Inside a trailer jack, a horizontal crank drives an upright screw at 1:1. One gear part should serve both shafts, which makes 100,000 a year. The datum is the point where the axes cross, on the axis of a tube with a 51.95 mm bore.

The screw's journal is 11.95 mm across. The gear on it rests on a washer 23 mm from the datum and drives a loose 5 × 18 mm dowel pin, with its axis at 20.1 mm; the gear must keep that pin from sliding out. The crank rod is 12 mm across, with a bushing behind its gear at 23.1 mm. It carries a 4 × 18 mm dowel pin at 21 mm, driven in from the side after the gear is in place.

Torque is 14.5 N·m in use and 37 N·m against a stop. The gears run in grease. Whoever assembles them can't see much, so a gear fitted the wrong way must show.

The bore decides the size. With ten teeth of module 3.5, the gear's outer corners pass about 0.5 mm inside the tube. The face is 11 mm wide. At 37 N·m the teeth carry 2.7 kN at mid-face, about 300 MPa by Lewis, so the gear is sintered steel, hardened and tempered. Teeth and recesses all open along the axis, as pressing needs, and 0.7 mm of backlash covers the scatter.

The back holds two recesses at right angles. One is an open slot, 4.2 mm wide, through which the crank's pin can be driven in from the side. The other is a closed pocket, 5.2 mm wide and 18.6 mm long, which traps the screw's loose pin. The 5 mm pin doesn't enter the 4.2 mm slot, so a gear put on the screw the wrong way stands high and the mistake shows.

CAD program (FreeCAD, mm):

```python
"""Bevel gear. Mitre gear; the axes meet at the origin, and the back lies GEAR_BACK below it."""

import FreeCAD as App
import Part
from FreeCAD import Vector
from math import acos, atan2, cos, pi, radians, sin, sqrt, tan

PIN_L = 18
SCREW_PIN_D = 5
MODULE, TEETH, PRESSURE_ANGLE, BACKLASH, FACE = 3.5, 10, 25, 0.7, 11
ADDENDUM, DEDENDUM, ROOT_LAND, ROOT_R = MODULE, 1.25 * MODULE, 0.7 * MODULE, 0.35 * MODULE
GEAR_BACK, GEAR_RIM, GEAR_FRONT = 23, 16, 11  # from the point where the axes meet
GEAR_BORE, GEAR_HUB_R, GEAR_TIP_R, RIM_FLAT = 12.15, 11, 19.5, 0.3
GEAR_SLOT, SLOT_DEPTH, SLOT_R = 4.2, 4.6, 1.8
POCKET_W, POCKET_DEPTH, POCKET_L = SCREW_PIN_D + 0.2, SCREW_PIN_D + 0.6, PIN_L + 0.6
PITCH_R = MODULE * TEETH / 2
BACK_CONE = [(GEAR_HUB_R, -GEAR_BACK), (GEAR_TIP_R, -GEAR_RIM)]  # clears the tube's bore

cone = PITCH_R * sqrt(2)  # cone distance, and pitch radius of the teeth on the back cone
base = cone * cos(radians(PRESSURE_ANGLE))


def involute(r):
    angle = acos(min(base / r, 1))
    return tan(angle) - angle


def flank(up):
    turn = (pi * MODULE + BACKLASH) / (4 * cone) + involute(cone + up) - involute(cone)
    return (cone + up) * cos(turn) - cone, (cone + up) * sin(turn)


inner = 1 - FACE / cone
curve = [flank(up) for up in (base - cone, 0, ADDENDUM + 1)]

# the root's rounded corner, from the land to the straight foot of the flank
slope = atan2(curve[0][1] - ROOT_LAND / 2, curve[0][0] + DEDENDUM)
setback = ROOT_R * tan((pi / 2 - slope) / 2)
land = (-DEDENDUM, ROOT_LAND / 2 - setback)
middle = 3 * pi / 4 + slope / 2
bend = (land[0] + ROOT_R * (1 + cos(middle)), land[1] + ROOT_R * sin(middle))
foot = (-DEDENDUM + setback * cos(slope), ROOT_LAND / 2 + setback * sin(slope))

sections = []
for scale in (inner / 2, 1.1):
    right = [
        Vector(PITCH_R + x / sqrt(2), y, x / sqrt(2) - PITCH_R) * scale
        for x, y in (land, bend, foot, *curve)
    ]
    left = [Vector(p.x, -p.y, p.z) for p in right]
    section = [
        Part.LineSegment(left[0], right[0]),
        Part.Arc(right[0], right[1], right[2]),
        Part.LineSegment(right[2], right[3]),
        Part.Arc(right[3], right[4], right[5]),
        Part.LineSegment(right[5], left[5]),
        Part.Arc(left[5], left[4], left[3]),
        Part.LineSegment(left[3], left[2]),
        Part.Arc(left[2], left[1], left[0]),
    ]
    sections.append(Part.Wire([curve_part.toShape() for curve_part in section]))
gap = Part.makeLoft(sections, True, True)

tip = Vector(cone + ADDENDUM, 0, ADDENDUM - cone) * (1 / sqrt(2))
toe, heel = tip * inner, tip * ((GEAR_TIP_R - RIM_FLAT) / tip.x)
outline = [
    (GEAR_BORE / 2, -GEAR_BACK), *BACK_CONE, (GEAR_TIP_R, heel.z), (heel.x, heel.z), (toe.x, toe.z),
    (toe.x - toe.z - GEAR_FRONT, -GEAR_FRONT), (GEAR_BORE / 2, -GEAR_FRONT),
]
profile = Part.makePolygon([Vector(x, 0, z) for x, z in outline + outline[:1]])
gear = Part.Face(profile).revolve(Vector(0, 0, 0), Vector(0, 0, 1), 360)
for i in range(TEETH):
    gear = gear.cut(gap.rotated(Vector(0, 0, 0), Vector(0, 0, 1), (i + 0.5) * 360 / TEETH))

# an open slot for the crank's pin
slot = Part.makeBox(
    2 * cone, GEAR_SLOT, 2 * SLOT_DEPTH, Vector(-cone, -GEAR_SLOT / 2, -GEAR_BACK - SLOT_DEPTH)
)
slot = slot.makeFillet(SLOT_R, [e for e in slot.Edges if abs(e.Curve.Direction.x) > 0.5])

# a closed pocket for the screw's
pocket = Part.makeBox(
    POCKET_W, POCKET_L, 2 * POCKET_DEPTH, Vector(-POCKET_W / 2, -POCKET_L / 2, -GEAR_BACK - POCKET_DEPTH)
)
pocket = pocket.makeFillet(SLOT_R, [e for e in pocket.Edges if abs(e.Curve.Direction.y) > 0.5])

result = gear.cut(slot).cut(pocket).removeSplitter()
Part.show(result)
```
